- Covers four live terminals at one end of a switch (IP20 from the front) and lets arc gas out endward. Two per switch, 100,000 a year.
- Datum: middle of the mounting face; x across, v toward this end, d forward.
- Bars to 25 x 6 mm leave endward at x ±17.5 and ±52.5, rear face d 19. The cover goes on from the front after wiring; unwired terminals stay covered.
- Pole walls at x 0 and ±35 end at v 80. Their dovetail grooves, at d 0: 3.7 mm wide at v 77.3, 1.8 mm at v 80; entered at d 41.
- Case walls, x ±66.1 to ±67.7, reach v 81.2, up to d 41.
- Screw pilot: 1.6 mm, x -8.5, v 74, seat d 77.5.
- At one end it holds down the front cover's three lugs: front faces d 80.3, to v 67.9.
- Room: x ±70, v 82.5, d 83.

The cover has to go on over bars that are already bolted down, so its openings must reach the rear edge. Each pole has a panel 26.8 mm wide and 42 mm high, outlined by a groove that leaves 0.9 mm of wall. Broken out, it passes a 25 mm bar with 0.9 mm on each side. Left in, it keeps an unwired terminal covered.

V0 polycarbonate, injection moulded, gives a tough shell with these thin lines in it. The end wall is 2.5 mm thick and the front wall 2.2 mm, with shallow grooves that form ribs.

Three dovetails, 9.8 mm long, hold the rear edge. One sunk screw at the front stops the cover sliding off. The front wall's inner face lies on the front cover's lugs.

For the gas, each pole has 18 slots of 2.6 x 4.8 mm and two of 7.6 x 9.5 mm. None admits a 12.5 mm probe.

The part in CadQuery (millimetres):

```python
"""Terminal cover."""

import math
import cadquery as cq

WIDTH, HEIGHT, DEPTH, OVER_COVERS = 140, 160, 82.5, 165
HALF, END, TOP = WIDTH / 2, HEIGHT / 2, OVER_COVERS / 2
PITCH, DRAFT = 35, 0.6
POLES = [(k - 1.5) * PITCH for k in range(4)]
WALLS = [-PITCH, 0, PITCH]
RIM = 80
LAP = 67.6
SIDE_END = 75
FIN_END = 81.2
EDGE_R = 0.8
CAP_EDGE, CAP_SCREW, CAP_BOSS, CAP_SEAT, RIB_PITCH = 64.9, (-8.5, 74), 77.5, 79, 1.8
KNOCK_OUT, DOVETAIL_V, DOVETAIL_L = (13.4, 42), 77.7, 10  # half width and height of a terminal cover's panels; its rear catches


def block(x0, x1, y0, y1, z0, z1, angle=DRAFT, at=((0, 0),)):
    """A moulded block that has these sizes at z0 and tapers toward z1."""
    return (
        cq.Workplane("XY", origin=((x0 + x1) / 2, (y0 + y1) / 2, z0))
        .pushPoints(at)
        .rect(x1 - x0, y1 - y0)
        .extrude(z1 - z0, taper=angle)
    )


def each(xs):
    return [(x, 0) for x in xs]


def dovetail(length):
    """The catch between a terminal cover and the end of a pole wall; it widens toward the front."""
    side = [(1.45, DOVETAIL_V), (0.55, END + 0.5)]
    return (
        cq.Workplane("XZ", origin=(0, -length, 0))
        .polyline(side + [(-x, v) for x, v in side[::-1]])
        .close()
        .offset2D(length * math.tan(math.radians(DRAFT)), "intersection")
        .extrude(-length, taper=DRAFT)
    )


def cap_room():
    """The inside of a terminal cover, with panels that break out to the rear edge for bars and lugs; x across, y = -d, z = v."""
    half, high = KNOCK_OUT
    sides = (
        cq.Workplane("YZ")
        .polyline([(30, CAP_EDGE), (30, 78), (-57.6, 78), (-57.7, SIDE_END + 0.1), (-74.6, SIDE_END + 0.1), (-75.2, CAP_EDGE)])
        .close()
        .extrude(WIDTH, both=True)
    )
    return (
        block(-LAP - 0.45, LAP + 0.45, -RIM - 0.3, 30, CAP_EDGE, END)
        .union(sides)
        .cut(block(-3.2, 3.2, -DEPTH, 0.06 - CAP_BOSS, END, CAP_SCREW[1] - 3.4, at=each([CAP_SCREW[0]])))
        # grooves for the outer fins
        .union(block(-1.28, 1.28, -high, 5, END, FIN_END + 0.1, angle=3, at=each((1 - LAP, LAP - 1))))
        .union(block(-half, half, -high, 5, END, END + 1.6, angle=3, at=each(POLES)))
        .cut(block(1.2 - half, half - 1.2, 1.2 - high, 6, END + 1.6, END + 0.8, angle=3, at=each(POLES)))
    )


cap = block(-HALF, HALF, -DEPTH, 0, CAP_EDGE, TOP)
cap = cap.faces(">Z").edges("<Y").fillet(4.5)
cap = (
    cap.edges()
    .filter(lambda e: abs(e.Center().x) > LAP and e.Center().y < -1 and e.Center().z > CAP_EDGE + 1)
    .fillet(EDGE_R)
)
cap = cap.cut(cap_room())

for x in WALLS:
    cap = cap.union(dovetail(DOVETAIL_L - 0.2).translate((x, -0.2, 0)))

ribs = [((k - 37.5) * RIB_PITCH, 0) for k in range(76)]
cap = cap.cut(block(-0.5, 0.5, -DEPTH - 1, 0.6 - DEPTH, TOP, CAP_EDGE, at=ribs))

vents = [(x + s * a, -d) for x in POLES for s in (-1, 1) for a in (4.3, 8.6, 12.9) for d in (6.5, 21.5, 36.5)]
cap = (
    cap.cut(block(-1.3, 1.3, -2.4, 2.4, TOP, END, angle=3, at=vents))
    .cut(block(-3.8, 3.8, -57.5, -48, TOP, END, angle=10, at=each([x + s * 11.3 for x in POLES for s in (-1, 1)])))
    .cut(block(-3.2, 3.2, -74, -64.5, TOP, END, angle=10, at=each(WALLS)))
)

screw_head = cq.Workplane("XZ", origin=(0, -CAP_SEAT, 0)).pushPoints([CAP_SCREW]).circle(2.05).extrude(5)
screw_hole = cq.Workplane("XZ", origin=(0, 2 - CAP_SEAT, 0)).pushPoints([CAP_SCREW]).circle(1.15).extrude(4)
cap = cap.cut(screw_head).cut(screw_hole)

result = cap
```
